Each leg of a motion platform has its servo motor in a housing between two end plates, open at the front for the terminal box. Design the housing's side wall. One drawing should serve both sides.

- End plates: 300 mm wide, 240 mm front to back, 556 mm apart. The motor between them is 220 mm square.
- Each end plate has four M8 screws for this wall, 10 mm in from its side edge and 28, 82, 136 and 190 mm from its front edge. They reach in 14 mm.
- A 20 mm back wall covers the full width behind. Seven M8 screws come through it, 10 mm in from its side edge, the first 44 mm from an end plate and then every 78 mm. They reach in 14 mm.
- The housing carries the leg's full thrust, 127 kN at peak, and keeps the end plates parallel.
- Needed: 144 a year.

Thrust doesn't set the thickness. Two side walls and the back, all 20 mm thick, have 14,800 mm² between them, and 127 kN makes 9 MPa on average. The thrust runs 50 mm in front of their common centre, which brings the front edges to about 20 MPa. The threads set it: an M8 in the edge of a 20 mm plate keeps 6 mm of steel on each side. The motor still has 20 mm of air beside it.

Bright S355 flat bar comes at 220 × 20 mm with good faces, so only the ends need milling. Their length of 556 mm matters, because the walls hold the end plates parallel and the motor hangs from one of them. The 220 mm width fills the space from the front edge to the back wall.

All threads are 18 mm deep: four in each end and seven along the back edge. All of them lie at mid-thickness, so the same plate fits either side of the housing.

CAD program (build123d, mm):

```python
"""Side plate. X runs from one end plate to the other; Y runs from the middle of the width toward the front edge.

HOUSING_FRONT, HOUSING_BACK and SIDE_SCREWS are measured from the motor's axis, positive toward the front.
"""

from math import radians, tan
from typing import NamedTuple
from build123d import *

PITCH = {6: 1, 8: 1.25, 10: 1.5, 12: 1.75, 16: 2, 20: 2.5}
CORE = {6: 5, 8: 6.8, 10: 8.5, 12: 10.2, 16: 14, 20: 17.5}
ON_BASE = (Align.CENTER, Align.CENTER, Align.MIN)


class Bore(NamedTuple):
    """A drilled hole. tap: its thread, or 0; sink: diameter and depth of its counterbore."""
    at: tuple
    along: tuple
    d: float
    depth: float
    through: bool = True
    tap: float = 0
    pitch: float = 0
    sink: tuple = (0, 0)
    reamed: bool = False


def thread(m, at, along, depth, through=False):
    return Bore(at, along, CORE[m], depth, through, m, PITCH[m])


def run_out(bore):
    """How far the tapping drill goes on under a blind thread."""
    return 3 * bore.pitch * (not bore.through)


def drill(bores):
    """Cuts the holes out of the part that is being built."""
    for bore in bores:
        with Locations(Plane(bore.at, z_dir=bore.along)):
            for d, depth in ((bore.tap, bore.depth), (bore.d, bore.depth + run_out(bore)), bore.sink):
                if d:
                    Cylinder(d / 2, depth, align=ON_BASE, mode=Mode.SUBTRACT)


class Section(NamedTuple):
    """Box section, or flat bar if it has no wall."""
    w: float
    h: float
    wall: float = 0
    r: float = 0


class Length(NamedTuple):
    """Stock along X from 0 to length. start, end: mitre and bevel of the cuts."""
    section: Section
    length: float
    start: tuple = (0, 0)
    end: tuple = (0, 0)


def sawn(stock):
    section, spare = stock.section, 3 * max(stock.section[:2])
    with BuildPart() as bar:
        with BuildSketch(Plane.YZ.offset(-spare)):
            if section.wall:
                RectangleRounded(section.w, section.h, section.r)
                RectangleRounded(section.w - 2 * section.wall, section.h - 2 * section.wall, section.r - section.wall, mode=Mode.SUBTRACT)
            else:
                Rectangle(section.w, section.h)
        extrude(amount=stock.length + 2 * spare)
        for x, (mitre, bevel), keep in ((0, stock.start, Keep.TOP), (stock.length, stock.end, Keep.BOTTOM)):
            split(bisect_by=Plane((x, 0, 0), z_dir=(1, -tan(radians(mitre)), -tan(radians(bevel)))), keep=keep)
    return bar.part


HOUSING_FRONT = 109
HOUSING_BACK = -131
HOUSING_WALL = 20
WALL_L = 556
SIDE_W = HOUSING_FRONT - HOUSING_BACK - HOUSING_WALL
SIDE_SCREWS = (-81, -27, 27, 81)
SEAM_SCREWS = [WALL_L / 2 + 78 * k for k in range(-3, 4)]
SIDE_MIDDLE = HOUSING_FRONT - SIDE_W / 2
SIDE_PLATE = Length(Section(SIDE_W, HOUSING_WALL), WALL_L)


def end_threads(places):
    return [thread(8, (x, y, 0), (way, 0, 0), 18) for x, way in ((0, 1), (WALL_L, -1)) for y in places]


SIDE_HOLES = end_threads([x - SIDE_MIDDLE for x in SIDE_SCREWS]) + [thread(8, (x, -SIDE_W / 2, 0), (0, 1, 0), 18) for x in SEAM_SCREWS]
stock = SIDE_PLATE
bores = SIDE_HOLES

blank = sawn(stock)
with BuildPart() as bar:
    add(blank)
    drill(bores)

result = bar.part
```
